A potentiometer reads a servo's output angle through this small link, which must add no lash although the two shafts may lie 0.2 mm out of line in any direction. The output shaft's rear end has a pocket 5 mm deep, 6.2 mm between flats and 6.6 mm the other way, with R3 corners at one end and R1.6 at the other; its mouth is a cone 7.4 mm across. The potentiometer's 4 mm D-shaft, 3.5 mm over its flat, reaches 4 mm into the pocket with the flat toward the R1.6 end, and its fixed bush ends 1 mm behind the output shaft. Torque is only the potentiometer's friction, assembly is by hand and blind, and 3,000 are made a year.

Lash-free drive with sideways freedom suggests a sprung clip that slides one way in the pocket and the other way on the D-shaft. Acetal is springy and slides without grease, and a two-part mould with one core pin forms the whole part.

The clip is 6.28 mm over its flats, so the 6.2 mm pocket pinches it. Lengthwise it is 6.16 mm in 6.6 mm, which gives 0.2 mm of float each way once the D-shaft is in. Its bore is a 4 mm slot stretched by 0.48 mm, for the same float across: the pocket presses each side in by 0.04 mm, so a stretch of 0.4 mm would leave only 0.16 mm each way of the 0.2 mm needed.

A 0.6 mm slit splits the side over the D-shaft's flat. The two jaws beside it overlap the flat by 0.04 mm and press on it, which takes out the lash. The flat presses the jaws out by 0.04 mm, so the clip's R1.6 end is cut back by as much. At a length of 6.2 mm it would have only 0.16 mm toward the pocket's R1.6 end of the 0.2 mm needed.

Unequal corners match the pocket, to keep it from going in turned half round. Each R1.6 corner then overlaps the pocket's R3 corner by 0.42 mm. A 1 mm slit would let each jaw give 0.5 mm, and a firm push could force the clip in; the 0.6 mm slit lets a jaw give only 0.3 mm. At 5.6 mm long it stands 0.6 mm out of the pocket and 0.4 mm short of the bush, which keeps it captive. A 5 mm cone guides the D-shaft in blind.

The part in CadQuery (millimetres):

```python
"""Sensor coupling."""

import cadquery as cq

LEAD_IN = 0.3  # chamfer round the end that enters the pocket
COUPLING_W, COUPLING_L, COUPLING_ROUND, COUPLING_CORNER, COUPLING_SLIT, COUPLING_MOUTH = 6.2, 5.6, 3, 1.6, 0.6, 5
COUPLING_FLOAT, COUPLING_PINCH = 0.2, 0.04  # to each side; the clip is drawn this far into the flats that it presses on
POT_SHAFT = 4
POT_FLAT = 3.5


def coupling_section(width, length):
    """Two flats between a round end and a square one, which lies toward +Y."""
    return (
        cq.Sketch()
        .rect(width, length)
        .vertices("<Y")
        .fillet(COUPLING_ROUND)
        .reset()
        .vertices(">Y")
        .fillet(COUPLING_CORNER)
        .reset()
    )


def coupling_skin():
    section = coupling_section(COUPLING_W + 2 * COUPLING_PINCH, COUPLING_W - COUPLING_PINCH)
    return (
        cq.Workplane("XY", origin=(0, -COUPLING_PINCH / 2, 0))
        .placeSketch(section)
        .extrude(COUPLING_L)  # cut back at the jaws, which the shaft's flat presses out
        .faces(">Z")
        .edges()
        .chamfer(LEAD_IN)
    )


# the jaws beside the slit press on the shaft's flat
jaws = POT_FLAT - POT_SHAFT / 2 - COUPLING_PINCH
pocket = (
    cq.Workplane("XY")
    .slot2D(2 * (COUPLING_FLOAT + COUPLING_PINCH) + POT_SHAFT, POT_SHAFT)  # the pocket presses the sides in
    .extrude(COUPLING_L)
    .cut(
        cq.Workplane("XY", origin=(0, jaws, 0))
        .box(COUPLING_W, COUPLING_W, COUPLING_L, centered=(True, False, False))
    )
)
slit = cq.Workplane("XY").box(
    COUPLING_SLIT, COUPLING_W, COUPLING_L, centered=(True, False, False)
)  # too narrow for the clip to be forced in turned half round
mouth = cq.Workplane(obj=cq.Solid.makeCone(COUPLING_MOUTH / 2, 0, COUPLING_MOUTH / 2))  # lead-in for the shaft

coupling = coupling_skin().cut(pocket.union(slit)).cut(mouth)

result = coupling
```
